In a wooden hand plane, one blade cuts both shoulders beside a tongue. Measure up the bed from the cutting edge, and sideways from the mortise's closed side.

1. The board's show face lies at 2.5 mm. The tongue starts 5.3 mm beyond it and is 5.2 mm wide and 6.6 mm tall. Boards may be 17 mm thick.
2. The bed stands at 55°. The mortise is 8 mm wide and ends 101 mm up. Below 69 mm it is open sideways to the plane's outer face, at 19.5 mm.
3. The mortise may narrow by 0.14 mm in dry seasons and 0.1 mm by tolerance. The blade must not seize.
4. A wedge with an 11.5° taper presses on the blade from a breast 10.5° steeper than the bed.
5. Each shoulder pushes back with 120 N.
6. It is set by hammer, sharpened on oilstones and ground back by at least 10 mm.
7. Make 400 a year.

Two prongs, 7.8 and 6.5 mm wide, cut the shoulders, and a 5.2 mm slot between them spares the tongue. Together they reach 19.5 mm, enough for a 17 mm board. The slot's flanks are relieved 1°.

The tongue stands about 12 mm up the slot at the blade's back. The slot is 28 mm deep with a round end, so some 13 mm can be ground away before that end touches the tongue.

The tang is 7.5 mm wide. Of its 0.5 mm of play, 0.26 mm is left in the worst season. The user must press the blade against the closed side while wedging it, or the tongue moves out.

The blade is O1 tool steel, laser cut soft, milled, hardened over the first 40 mm and ground. The struck end stays soft. Thickness falls from 5.5 to 2 mm over 196 mm, so the cut's upward push tightens the blade under its wedge. A 3 mm radius eases the corner between blade and tang.

CAD program (CadQuery, mm):

```python
"""Tonguing iron."""

from math import radians, tan
import cadquery as cq

OFFSET = 5.3  # from the fence to the groove, and to the tongue
TONGUE_W = 5.2
FENCE_Z = 17
MORTISE_W = 8
LET_IN = 2.5  # the tonguing iron is let into the fence, so that it leaves no step on the board
TONGUE_IRON_L, TONGUE_IRON_T = 196, 5.5  # thickness at the edge
TOP_T, BEVEL = 2, 27
RELIEF = 1  # the flanks fall away behind the edge, so that they don't bind in the cut
BLADE_W = FENCE_Z + LET_IN  # out to the stock's side, for boards to 17 mm
BLADE_L, BLADE_SLOT_L, ROOT_R = 51, 28, 3
PRONG_W = LET_IN + OFFSET
TONGUE_PLAY = 0.5  # a running fit in wood, all on the open side: the closed side keeps this iron in line
TONGUE_TANG_W = MORTISE_W - TONGUE_PLAY
TANG_X = 115  # the tang is parallel so far, right through the mortise
TANG_TOP_W, TANG_R = 5, 2


def iron_side(iron_l, iron_t):
    """An iron from the side: bevel down, and thinner toward the top."""
    heel = iron_t / tan(radians(BEVEL))
    return cq.Workplane("XZ").polyline([(0, iron_t), (heel, 0), (iron_l, 0), (iron_l, TOP_T)]).close()


def tonguing_iron_blank():
    tang = TONGUE_TANG_W
    blank = (
        cq.Workplane("XY")
        .polyline([(0, 0), (TONGUE_IRON_L, 0), (TONGUE_IRON_L, TANG_TOP_W), (TANG_X, tang), (BLADE_L, tang),
                   (BLADE_L, BLADE_W), (0, BLADE_W)])
        .close()
        .extrude(TONGUE_IRON_T)
    )
    blank = blank.edges("|Z").edges(cq.selectors.NearestToPointSelector((BLADE_L, tang, TONGUE_IRON_T / 2))).fillet(ROOT_R)
    blank = blank.edges("|Z").edges(">X").fillet(TANG_R)
    slot = (  # slot that leaves the tongue
        cq.Workplane("XY", origin=(0, PRONG_W + TONGUE_W / 2, 0))
        .slot2D(2 * BLADE_SLOT_L, TONGUE_W)
        .extrude(TONGUE_IRON_T)
    )
    return blank.cut(slot)


iron = tonguing_iron_blank().intersect(iron_side(TONGUE_IRON_L, TONGUE_IRON_T).extrude(-BLADE_W))

# relieved flanks of the slot
top = TONGUE_W / 2
bottom = top + TONGUE_IRON_T * tan(radians(RELIEF))
flanks = (
    cq.Workplane("YZ", origin=(0, PRONG_W + TONGUE_W / 2, 0))
    .polyline([(-bottom, 0), (bottom, 0), (top, TONGUE_IRON_T), (-top, TONGUE_IRON_T)])
    .close()
    .extrude(BLADE_SLOT_L - TONGUE_W / 2)
)
iron = iron.cut(flanks)

result = iron
```
